Bottom shelf of a delivery robot's lower locker, loaded through doors on one long side. Datum: the cabinet's vertical axis at the shelf's top face; y is negative toward the doors.

- Load: 12.5 kg of goods, slid in and dropped daily.
- Surrounding wall faces: a flat at y 225.1 as far as x ±186.4, then facets turned in by 33°. An 18 mm corner radius and a short tangent flat lead into end arcs of radius 308.1 about x ±12, spanning 31° each way.
- Door side: no wall, but the same facets. A removable panel's inner face stands at y −227, its top 2 mm below the datum. Doors start 2.5 mm above the datum.
- Four 19.05 mm square posts at y ±158.5, inner faces at x ±250, grooved 2 mm deep for the shelf.
- A cable bundle rises at x 283, y 0, in a grommet for a 30 mm hole.
- The surrounding structure is welded aluminium. 200 a year.

12.5 kg is 123 N. Spread over 1.9 mm aluminium, taken as held at all its edges, it sags the middle by about 3 mm (0.007 × q × 454⁴ / D, with q = 0.00047 N/mm² and D = 45,000 N mm). The door side, which is held only by its own fold, adds a little. That is acceptable for a shelf, so it has no ribs underneath.

The blank is laser cut from 5052 to the walls' inside outline, so it locates the walls when they are welded to it. Four notches, 19.45 mm wide and open to the ends, take the posts; the bottom of each enters its groove.

Only the door side has no wall to hold it. There the edge is turned down by 10.5 mm between x −182 and +182. This stiffens the free edge, gives hands and totes a rounded edge, and tucks behind the panel below, so the seam has no open gap along the flat.

The 30 mm hole for the cables is cut in the same pass.

The model, in build123d:

```python
"""Locker floor. Its top face, the datum, lies at z 477 here; x runs to the front, and the doors are on the right."""

import functools
import math
from build123d import *

THIN, SHEET, PLATE, HEAVY = 1.21, 1.9, 3.04, 4.76  # sheet gauges
BEND_R = {THIN: 1.5, SHEET: 2, PLATE: 4, HEAVY: 6}  # inside radius on the brake
HALF, CREASE_X, FACET = 227, 187, 33
END_X, END_R = 12, 310  # centre and radius of each end
RISER_AT = (283, 0)
RISER_GROMMET = 30
FLOOR_Z = 477
RAIL_H = 10.5
WALL_ROLL = 31
WALL_CORNER = 20
WALL_EDGE_S = 91.5
POST = 19.05
POST_X = 250
POST_Y = 158.5
POST_GROOVE = 2


def sin(degrees):
    return math.sin(math.radians(degrees))


def cos(degrees):
    return math.cos(math.radians(degrees))


def tan(degrees):
    return math.tan(math.radians(degrees))


def on_facet(along, out=0.0):
    """Plan point of the front right facet: so far along from the crease, so far out from the carcass."""
    return (CREASE_X + along * cos(FACET) + out * sin(FACET), -HALF + along * sin(FACET) - out * cos(FACET))


def crease(out=0.0):
    return (CREASE_X + out * tan(FACET / 2), -HALF - out)


def flipped(points, x=1, y=1):
    return [(x * p[0], y * p[1], *p[2:]) for p in points]


def grid(size, centre=(0, 0)):
    return [(centre[0] + a * size[0] / 2, centre[1] + b * size[1] / 2) for a in (-1, 1) for b in (-1, 1)]


def folded(points, t):
    """Section of a bent sheet: one face runs through the points, and the metal lies on its left."""
    points = [Vector(p) for p in points]
    ways = [(b - a).normalized() for a, b in zip(points, points[1:])]
    lefts = [Vector(-w.Y, w.X) for w in (ways[0], *ways, ways[-1])]
    other = [p + (a + b) * t / (1 + a.dot(b)) for p, a, b in zip(points, lefts, lefts[1:])]
    outside = [a.cross(b).Z > 0 for a, b in zip(ways, ways[1:])]
    with BuildSketch() as section:
        with BuildLine():
            FilletPolyline(*points, radius=[BEND_R[t] + t * o for o in outside])
            FilletPolyline(*other, radius=[BEND_R[t] + t * (not o) for o in outside])
            Line(points[0], other[0])
            Line(points[-1], other[-1])
        make_face()
    return section.sketch


def flange(a, b, out, up, leg, t):
    """A square bend and its leg on a flat's edge a-b, which lies on the outside of the bend."""
    a, b, out, reach = Vector(a), Vector(b), Vector(out), BEND_R[t] + t
    with BuildPart() as bend:
        extrude(Plane(a, out, out.cross(Vector(up))) * folded([(-0.5, 0), (reach, 0), (reach, leg)], t), (b - a).length, dir=(b - a).normalized())
    return bend.part


RIGHTWARD = (0, -1, 0)
DOWNWARD = (0, 0, -1)
FACET_OUT = (sin(FACET), -cos(FACET), 0)


def wall_corner(inset):
    """Where a facet meets the flat at the end of the rolled wall, and where the roll ends."""
    r = END_R - inset
    along = (r - (on_facet(0, -inset)[0] - END_X) * cos(WALL_ROLL) + on_facet(0, -inset)[1] * sin(WALL_ROLL)) / cos(FACET + WALL_ROLL)
    return on_facet(along, -inset), (END_X + r * cos(WALL_ROLL), -r * sin(WALL_ROLL))


def end_line(inset, start):
    """The plan of an end wall's face, from a point on the right facet round to its twin on the left."""
    corner, roll = wall_corner(inset)
    with BuildLine() as line:
        for side in (1, -1):
            FilletPolyline(*flipped([start, corner, roll], y=side), radius=WALL_CORNER - inset)
        ThreePointArc(roll, (END_X + END_R - inset, 0), (roll[0], -roll[1]))
    return line.edges()


@functools.cache
def carcass_room():
    """The plan inside the walls."""
    with BuildSketch() as room:
        with BuildLine():
            add(end_line(SHEET, crease(-SHEET)))
            Line(crease(-SHEET), (0, SHEET - HALF))
            Line(flipped([crease(-SHEET)], y=-1)[0], (0, HALF - SHEET))
            mirror(about=Plane.YZ)
        make_face()
        fillet(room.vertices().filter_by(lambda v: abs(abs(v.X) - crease(-SHEET)[0]) < 0.01), BEND_R[SHEET])
    return room.sketch


def faceted(along, out):
    """The line of a panel over the right side and both its facets."""
    return [*flipped([on_facet(along, out), crease(out)], x=-1), crease(out), on_facet(along, out)]


def post_notches():
    """Open to the ends; the bottom of each lies in a groove of its post."""
    with BuildSketch() as notches:
        with Locations(*grid((2 * (POST_X + POST_GROOVE) + 60, 2 * POST_Y))):
            Rectangle(60, POST + 0.4)
    return notches.sketch


top = FLOOR_Z
railed = False

back = BEND_R[SHEET] + SHEET
edge = faceted(WALL_EDGE_S, -back)
with BuildPart() as floor:
    with BuildSketch(Plane.XY.offset(top)):
        add(carcass_room())
        side = [(edge[-1][0], -POST_Y), (END_R, -POST_Y), (END_R, -END_R)]
        if railed:
            Polygon(*edge[::-1], *flipped(side, x=-1), *side[::-1], align=None, mode=Mode.SUBTRACT)
        else:
            with Locations((0, back - HALF)):
                Rectangle(2 * END_R, 20, align=(Align.CENTER, Align.MAX), mode=Mode.SUBTRACT)
        add(post_notches(), mode=Mode.SUBTRACT)
        with Locations(RISER_AT):
            Circle(RISER_GROMMET / 2, mode=Mode.SUBTRACT)
    extrude(amount=SHEET, dir=DOWNWARD)
    reach = edge[2][0] - (0.3 if railed else 4)
    add(flange((-reach, back - HALF, top), (reach, back - HALF, top), RIGHTWARD, DOWNWARD, RAIL_H, SHEET))
    if railed:
        rail = flange(*[(*on_facet(s, -back), top) for s in (1.5, WALL_EDGE_S)], FACET_OUT, DOWNWARD, RAIL_H, SHEET)
        add(rail)
        mirror(rail, about=Plane.YZ)

result = floor.part
```
